- Tray of an armrest lid's hinged base. It carries the hinge, two steel rails and the latch.
- x runs forward from the hinge axis, depth from the cover's outer face.
- Hinge leaf: seat at depth 17; four 4.2 mm screws, 13 mm long through 2.5 mm sheet, at x = 21.5 and 35, ±32 mm. The open stop puts 21 N·m into it and pulls on the front pair.
- Rails: 22 wide, 13.5 high, open 10 mm below, at ±43.5 mm; the same screws, through 1.2 mm, at x = 48.7 and 237.3.
- Posts of 8.4 mm enter from below at ±43.5 mm and travel from x = 86 to 226. Two a side carry a slider 105 mm long inside the rail; the bosses under the rail's screws stop it at each end of its 75 mm travel.
- Latch: 4 mm pin at x = 236.5, depth 8; lever 51 mm wide, swinging 14°; coil spring of 1.8 mm wire round the pin, with one leg on the tray's front wall.
- Cover: five snap hooks a side, 8 mm wide, from x = 4.5 every 50 mm, catching at depth 15.
- It moves in a well 122 mm wide and 31 mm deep, front wall at x = 250.
- Up to 90 °C; 120,000 a year.

So many seats in one tray ask for a moulding, and PC-ABS stands the heat. The tray is 262 mm long and 120.6 mm wide with 2.5 mm walls, which leaves 0.7 mm a side and 1 mm below it in the well.

The steel rails do the bending, so the floor can have two slots 10.4 mm wide for the posts. The rails' bosses, 8.6 mm across, rise through the rails' open side to their top, and the screws grip 11.8 mm.

The hinge pulls hardest on its front screws. Cross ribs 10.5 mm high run under the leaf out to the side walls; one passes through the front bosses, with another close on each side to share the pull.

Two walls carry the latch pin, and cradles hold lever and spring in line while it goes in. The front wall is cut down to a sloped seat that stops the lever at 14°.

Two side cores form the ten snap windows and the pin's holes.

The part in FreeCAD (millimetres):

```python
"""Rail case, open side up. The hinge axis is at x = -163.5; the cover's outer face is at z = 62, and depth runs down from it."""

import FreeCAD as App
import Part
from FreeCAD import Vector
from math import atan2, degrees, radians, sqrt, tan

WALL, RIB, DRAFT, RIB_DRAFT = 2.5, 1.3, 1, 0.6
FACE = 62  # the cover's outer face
UNDER = FACE - WALL
SCREW_L = 13
PILOT_D = 3.3
BOSS_D = 8.4
TIP_ROOM = 0.9
WELL_Y = 61
WELL_Z = 31
CASE_Y, CASE_REAR, CASE_BOW, CASE_FRONT = WELL_Y - 0.7, -178.5, 3, 83.5
CASE_Z, CASE_RIM = WELL_Z + 1, FACE - 1
CASE_FLOOR, CASE_BOSS_D = CASE_Z + WALL, BOSS_D + 0.2
COVER_GAP = 0.3
COVER_Y = CASE_Y - WALL - COVER_GAP
SLIT_Y = 53
RAIL_Y = 43.5  # from the middle to each rail's centre line
SNAPS_X = range(-159, 42, 50)
SNAP_W = 8
SNAP_Z = 47
TRAVEL = 75
RAIL_H = 13.5
RAIL_T = 1.2
RAIL_TOP = CASE_FLOOR + RAIL_H
ROOF = RAIL_TOP - RAIL_T
SLIDER_X = -58
SLIDER_L = 105
RAIL_X, RAIL_SPAN = SLIDER_X + TRAVEL / 2, SLIDER_L + TRAVEL + CASE_BOSS_D
RAIL_REAR = RAIL_X - RAIL_SPAN / 2 - 5.5
RAIL_SCREWS = [(RAIL_X + s * RAIL_SPAN / 2, y) for s in (-1, 1) for y in (-RAIL_Y, RAIL_Y)]  # their bosses end the travel
POSTS_X = (-77.5, -12.5)  # at the rear end of their travel
POSTS = [(x, y) for x in POSTS_X for y in (-RAIL_Y, RAIL_Y)]
HINGE_X = -163.5
HINGE_Z = 57.5
SHEET = 2.5
BRACKET_PIN = 12.5
BRACKET_Z = HINGE_Z - BRACKET_PIN
BRACKET_HOLES = [(x, y) for x in (21.5, 35) for y in (-32, 32)]
HINGE_SCREWS = [(HINGE_X + x, y) for x, y in BRACKET_HOLES]
REAR_BOSS_X, FRONT_BOSS_X = (x for x, _ in HINGE_SCREWS[::2])
HINGE_RIBS_X = (HINGE_X - 2, HINGE_X + 12, REAR_BOSS_X, (REAR_BOSS_X + FRONT_BOSS_X) / 2, FRONT_BOSS_X, RAIL_REAR - 2)
LATCH_X, LATCH_Z, LATCH_SWING = 73, 54, 14
LEVER_Y = 25.5
LEVER_TOP = 7
LEVER_GAP = 12
LEVER_UNDER = LEVER_TOP - WALL
TAIL_X, TAIL_Z = -12, (-3, 1.5)
KEELS_Y, KEEL_T, KEEL_Z = (14.6, 18.4), 1.8, -3.5  # ribs under the latch lever's paddle, which meet the stop in the front wall
BAY_Y = LEVER_Y + 0.5
LATCH_HEAD_D = 6.5
LATCH_BORE = 4.2
LATCH_PIN_Y = BAY_Y + WALL + 0.1
WIRE = 1.8
COIL_TURNS = 5.5
COIL_PITCH = 2
COIL_L = COIL_TURNS * COIL_PITCH
SEAT_W = WIRE + 0.4

ALONG_Y, UP = Vector(0, 1, 0), Vector(0, 0, 1)


def box(x0, x1, y0, y1, z0, z1, taper=0):
    """A box raised or sunk from z0 to z1; it narrows on the way by taper."""
    inset = abs(z1 - z0) * tan(radians(taper))
    low, high = (0, inset) if z1 > z0 else (inset, 0)
    # a wedge narrows along its y, which is then turned up to z
    wedge = Part.makeWedge(
        x0 + low, min(z0, z1), -y1 + low, -y1 + high, x0 + high,
        x1 - low, max(z0, z1), -y0 - low, -y0 - high, x1 - high,
    )
    return wedge.rotated(Vector(0, 0, 0), Vector(1, 0, 0), 90)


def pegs(points, d, z0, z1):
    """Bosses or cored holes, d across at z0."""
    length = abs(z1 - z0)
    end_r = d / 2 - length * tan(radians(RIB_DRAFT))
    return [Part.makeCone(d / 2, end_r, length, Vector(x, y, z0), Vector(0, 0, z1 - z0)) for x, y in points]


def rib(x0, x1, y0, y1, z0, z1, thick=RIB):
    """A rib along x or y, from its root at z0 to its top at z1."""
    half = thick / 2 + abs(z1 - z0) * tan(radians(RIB_DRAFT)) / 2
    return box(x0 - half, x1 + half, y0 - half, y1 + half, z0, z1, RIB_DRAFT)


def mirrored(shape):
    """The same shape on the other side of y = 0."""
    return shape.mirror(Vector(0, 0, 0), ALONG_Y)


def case_plan(inset, z):
    """The outline at height z; it narrows by the draft from the rim down."""
    y, rear, front = CASE_Y - inset, CASE_REAR + inset, CASE_FRONT - inset
    rear_r, front_r = 4.5 - inset, 12 - inset
    bow_r = (y ** 2 + CASE_BOW ** 2) / (2 * CASE_BOW)
    bow_x = rear + bow_r
    rear_x = bow_x - sqrt((bow_r - rear_r) ** 2 - (y - rear_r) ** 2)
    front_x = front - front_r
    turn = degrees(atan2(y - rear_r, rear_x - bow_x))  # where the bow meets the corner
    narrow = (CASE_RIM - z) * tan(radians(DRAFT))
    edge_y, edge_x = y - narrow, front - narrow

    def arc(r, cx, cy, a0, a1):
        return Part.makeCircle(r - narrow, Vector(cx, cy, z), UP, a0, a1)

    return Part.Wire([
        arc(front_r, front_x, y - front_r, 0, 90),
        Part.makeLine(Vector(front_x, edge_y, z), Vector(rear_x, edge_y, z)),
        arc(rear_r, rear_x, y - rear_r, 90, turn),
        arc(bow_r, bow_x, 0, turn, 360 - turn),
        arc(rear_r, rear_x, rear_r - y, 360 - turn, 270),
        Part.makeLine(Vector(rear_x, -edge_y, z), Vector(front_x, -edge_y, z)),
        arc(front_r, front_x, front_r - y, 270, 360),
        Part.makeLine(Vector(edge_x, front_r - y, z), Vector(edge_x, y - front_r, z)),
    ])


def case_body(inset):
    bottom = CASE_Z + inset
    body = Part.makeLoft([case_plan(inset, bottom), case_plan(inset, CASE_RIM)], True, True)
    edges = [e for e in body.Edges if e.CenterOfMass.z < bottom + 0.01]
    return body.makeFillet(WALL + 1 - inset, edges)


def case_notches():
    """The front wall is lowered under the cover and the paddle, and further to the keels' stops; the spring's leg lies in one of two slots."""
    far = CASE_FRONT + 5
    stop = (
        box(LATCH_X, far, KEELS_Y[0] - KEEL_T, BAY_Y - 1, FACE + 5, LATCH_Z + KEEL_Z, RIB_DRAFT)
        .rotated(Vector(LATCH_X, 0, LATCH_Z), ALONG_Y, LATCH_SWING)
        .common(box(LATCH_X + 4, far, -BAY_Y, BAY_Y, CASE_Z, UNDER))
    )
    return [box(LATCH_X, far, -COVER_Y - COVER_GAP, COVER_Y + COVER_GAP, FACE, UNDER),
            box(LATCH_X, far, -BAY_Y, BAY_Y, UNDER, LATCH_Z - 0.5, RIB_DRAFT), stop, mirrored(stop),
            *[box(LATCH_X, far, y - SEAT_W / 2 - 0.1, y + SEAT_W / 2 + 0.1, UNDER, LATCH_Z - LEVER_UNDER, RIB_DRAFT)
              for y in (-COIL_L / 2, COIL_L / 2)]]


def case_slots():
    x0, x1 = POSTS_X[0], POSTS_X[1] + TRAVEL
    r = BOSS_D / 2 + 1
    slots = []
    for _, y in POSTS[:2]:
        outline = Part.Wire([
            Part.makeCircle(r, Vector(x0, y, CASE_Z), UP, 90, 270),
            Part.makeLine(Vector(x0, y - r, CASE_Z), Vector(x1, y - r, CASE_Z)),
            Part.makeCircle(r, Vector(x1, y, CASE_Z), UP, -90, 90),
            Part.makeLine(Vector(x1, y + r, CASE_Z), Vector(x0, y + r, CASE_Z)),
        ])
        slots.append(Part.Face(outline).extrude(Vector(0, 0, CASE_FLOOR + 1 - CASE_Z)))
    return slots


def case_side_cores(reach):
    """On the +y side: the windows for the cover's hooks, the way in for the latch pin, and its bearing."""
    head_r, bore_r = LATCH_HEAD_D / 2 + 0.5, LATCH_BORE / 2 - 0.05
    head = Part.makeCylinder(head_r, reach - LATCH_PIN_Y, Vector(LATCH_X, LATCH_PIN_Y, LATCH_Z), ALONG_Y)
    cores = [
        Part.makeCone(bore_r, bore_r + 0.5, 0.5, Vector(LATCH_X, LATCH_PIN_Y - 0.5, LATCH_Z), ALONG_Y),
        Part.makeCylinder(bore_r, LATCH_PIN_Y - 0.5 - (BAY_Y - 1), Vector(LATCH_X, BAY_Y - 1, LATCH_Z), ALONG_Y),
    ]
    for x in SNAPS_X:
        cores.append(box(x - SNAP_W / 2 - 0.5, x + SNAP_W / 2 + 0.5, COVER_Y - 1, reach, SNAP_Z - 4.5, SNAP_Z))
    return head.multiFuse(cores)


def case_pilots():
    return [*pegs(HINGE_SCREWS, PILOT_D, BRACKET_Z, BRACKET_Z + SHEET - SCREW_L - TIP_ROOM),
            *pegs(RAIL_SCREWS, PILOT_D, ROOF, RAIL_TOP - SCREW_L - TIP_ROOM)]


def cradle(y, r):
    """A rib that holds a round of the latch on its axis while the pin goes in."""
    seat = Part.makeCylinder(r + 0.5, 2 * RIB, Vector(LATCH_X, y - RIB, LATCH_Z), ALONG_Y)
    return rib(LATCH_X + TAIL_X + 1, LATCH_X + 4, y, y, CASE_FLOOR, LATCH_Z - r / 2).cut(seat)


tail, front, side = LATCH_X + TAIL_X, CASE_FRONT - WALL + 0.5, CASE_Y - WALL
# the latch bay: a bearing wall, and the rest for the lever's tail
parts = [
    box(tail - 0.5, front, BAY_Y - 0.3, BAY_Y + WALL + 0.3, CASE_FLOOR, UNDER, RIB_DRAFT),
    box(tail - 0.5, tail + 2, -1, BAY_Y + 1, CASE_FLOOR, LATCH_Z + TAIL_Z[0], RIB_DRAFT),
    cradle(LEVER_GAP + 1, LEVER_TOP),
    cradle(COIL_L / 2 - 3, LEVER_UNDER),
]
# ribs under the moving leaf, which rise beside it to the cover; one ties the rail's boss to them
for x in HINGE_RIBS_X:
    parts += [rib(x, x, -1, side, CASE_FLOOR, BRACKET_Z), rib(x, x, SLIT_Y - 4, side, CASE_FLOOR, UNDER)]
x, y = HINGE_RIBS_X[-1], HINGE_SCREWS[-1][1]
parts += [
    rib(CASE_REAR + CASE_BOW, x, y, y, CASE_FLOOR, BRACKET_Z),
    rib(HINGE_X + 12, RAIL_SCREWS[0][0], RAIL_Y, RAIL_Y, CASE_FLOOR, BRACKET_Z),
]
half = parts[0].multiFuse(parts[1:]).common(box(CASE_REAR, CASE_FRONT, 0, CASE_Y, CASE_Z, FACE))

case = case_body(0).cut(case_body(WALL)).multiFuse([
    half,
    mirrored(half),
    *pegs(HINGE_SCREWS, CASE_BOSS_D, CASE_FLOOR, BRACKET_Z),
    *pegs(RAIL_SCREWS, CASE_BOSS_D, CASE_FLOOR, ROOF),
])
cores = case_side_cores(CASE_Y + 1)
for cut in [*case_notches(), *case_slots(), *case_pilots(), cores, mirrored(cores)]:
    case = case.cut(cut)

result = case.removeSplitter()
Part.show(result)
```
